The belt-driven rail of a scanning frame lies along a carbon chord, 40 mm outside. This part anchors the rail's drive end, its only fixed point along the chord. Heights are from the chord's axis; lengths run from the rail's end face towards the motor.
- The rail's end block, 80 mm wide, rests at height 29 from 0 to 56 mm.
- A motor hangs over the chord from 70 mm onwards, its underside at height 23.8.
- A flat side bracket, 40 mm beside the chord's axis, ties block and saddle together with M4 x 12 screws at 30, 72 and 113 mm, height 15.5. It is 4.76 mm thick.
- The belt drive pushes along the chord with up to 160 N at height 52.
- The chord may not be drilled. It must go on from above. 12 a year.

Two neighbours at different heights give a stepped block. Its top is at 29 mm under the end block and drops to 23 mm under the motor, which leaves 0.8 mm of air. Over the chord, the step still has 2.85 mm of metal.

The full push goes into the chord through glue, so I make the saddle 125 mm long. Its 40.3 mm hollow starts 8 mm above the chord's axis and wraps about 133 degrees of the tube, for some 5,900 mm² of bond. At 160 N that is 0.03 MPa of shear; the height of the push adds under 0.1 MPa of pull at the ends. Because the hollow stays above the axis, the saddle drops straight on.

The block is 80 mm wide, so its side is flush with the end block and the bracket lies flat on both. Three blind M4 holes in that side take the screws. At one a frame, milling from 6061 bar needs no tooling.

The model, in CadQuery:

```python
"""Drive saddle. The rail's one fixed point along the chord: stepped down under the motor.
The origin lies on the chord's axis at the rail's end face; the motor is towards -y, the bracket on the -x side."""

import cadquery as cq

PITCH = {3: 0.5, 4: 0.7, 5: 0.8, 6: 1, 8: 1.25, 10: 1.5}
TAP_DRILL = {3: 2.5, 4: 3.3, 5: 4.2, 6: 5, 8: 6.8, 10: 8.5}
THREAD_DEPTH = {3: 7, 4: 10, 5: 12, 6: 14}  # of blind holes; the screws go in with medium thread locker
BOND = 0.3  # glue gap, on the diameter
CHORD_D = 40
SADDLE_TOP = 32
RAIL_W = 80
BLOCK_L = 56
BLOCK_LOW = -3
DRIVE_SADDLE_L, DRIVE_SADDLE_LOW, DRIVE_SADDLE_STEP = 125, 8, 23  # heights from the chord's axis
DRIVE_SADDLE_YS, DRIVE_SADDLE_SCREW_Z = (-113, -72, -30), 15.5


def tapped(mouths, m):
    """Blind tapped holes, drilled three pitches deeper than their thread."""
    depth = THREAD_DEPTH[m]
    drilled = mouths.circle(TAP_DRILL[m] / 2).extrude(depth + 3 * PITCH[m])
    threads = mouths.circle(m / 2).extrude(depth)
    return drilled.union(threads)


DRIVE_SADDLE_TOP = SADDLE_TOP + BLOCK_LOW
DRIVE_SADDLE_HOLES = [(y, DRIVE_SADDLE_SCREW_Z) for y in DRIVE_SADDLE_YS]

saddle = (
    cq.Workplane("YZ")
    .polyline([(-DRIVE_SADDLE_L, DRIVE_SADDLE_LOW), (0, DRIVE_SADDLE_LOW), (0, DRIVE_SADDLE_TOP), (-BLOCK_L, DRIVE_SADDLE_TOP),
               (-BLOCK_L, DRIVE_SADDLE_STEP), (-DRIVE_SADDLE_L, DRIVE_SADDLE_STEP)])
    .close()
    .extrude(RAIL_W / 2, both=True)
)
chord = cq.Workplane("XZ").circle((CHORD_D + BOND) / 2).extrude(1.5 * DRIVE_SADDLE_L, both=True)
screw_side = cq.Workplane("YZ", origin=(-RAIL_W / 2, 0, 0))

result = saddle.cut(chord).cut(tapped(screw_side.pushPoints(DRIVE_SADDLE_HOLES), 4))
```
